Between a robot's base and its body is an open gap through which a lidar looks. Four of these parts carry the body across it; that makes 6,000 a year.

Requirements, with the base deck's top face as datum:
- The body's floor plate begins 56 mm above the deck. All four must hold it level.
- Both plates have 9 mm holes for the joint, at x ±95 and y −45 and 125 mm. The deck is 6 mm thick, the floor 4 mm, and both are open to a tool from outside.
- Each part passes a round port in the base's plastic cover, 22 mm across at its narrowest.
- Load on each: 265 N from the body on a jolt, plus 220 N up or down when somebody pushes the robot's top.
- Visible from outside; splashed when floors are mopped.

485 N is almost nothing for a steel post, so strength doesn't set the diameter. The joint does. The 9 mm holes call for M8, and a 20 mm bar leaves 6 mm of wall round the thread and a broad seat on each plate. It still has 1 mm all round in the cover's port.

The post is bright bar, cut and faced to 56 mm. Facing both ends in the lathe gives equal lengths and square seats, and those keep the floor level. The bar's own surface stays as the outside.

Each end is drilled 26 mm deep and tapped M8 for 18 mm. An M8 × 20 screw through the 4 mm floor enters 16 mm and can't bottom. Two such holes still leave 4 mm of metal between their points.

Free-cutting steel suits a part that is mostly drilling and tapping. Zinc plating protects it, and 0.5 mm chamfers clear the burrs.

The part in CadQuery (millimetres):

```python
"""Waist post."""

import math
import cadquery as cq

DECK_Z = 198
DECK_T = 6
DECK_TOP = DECK_Z + DECK_T
WAIST_POST_D = 20
PLATE_T = 4
FLOOR_TOP = 264
TAP_DRILL = {3: 2.5, 4: 3.3, 5: 4.2, 6: 5.0, 8: 6.8}
WAIST_THREAD = 18
WAIST_DRILL = 26


def tan(degrees):
    return math.tan(math.radians(degrees))


def turned(*outline):
    """A solid of revolution about z from its (radius, z) corners."""
    return cq.Workplane("XZ").polyline(outline).close().revolve(360, (0, 0, 0), (0, 1, 0))


def tapped(d, thread, depth):
    """A blind tapped hole; depth is that of the drill's point."""
    r = TAP_DRILL[d] / 2
    return turned((0, 0), (d / 2, 0), (d / 2, thread), (r, thread), (r, depth - r / tan(59)), (0, depth))


WAIST_L = FLOOR_TOP - PLATE_T - DECK_TOP
d = WAIST_POST_D
length = WAIST_L
screw = 8
thread = WAIST_THREAD
drill = WAIST_DRILL

hole = tapped(screw, thread, drill)

result = (
    cq.Workplane("XY")
    .circle(d / 2)
    .extrude(length)
    .edges("%CIRCLE")
    .chamfer(0.5)
    .cut(hole)
    .cut(hole.mirror("XY", (0, 0, length / 2)))
)
```
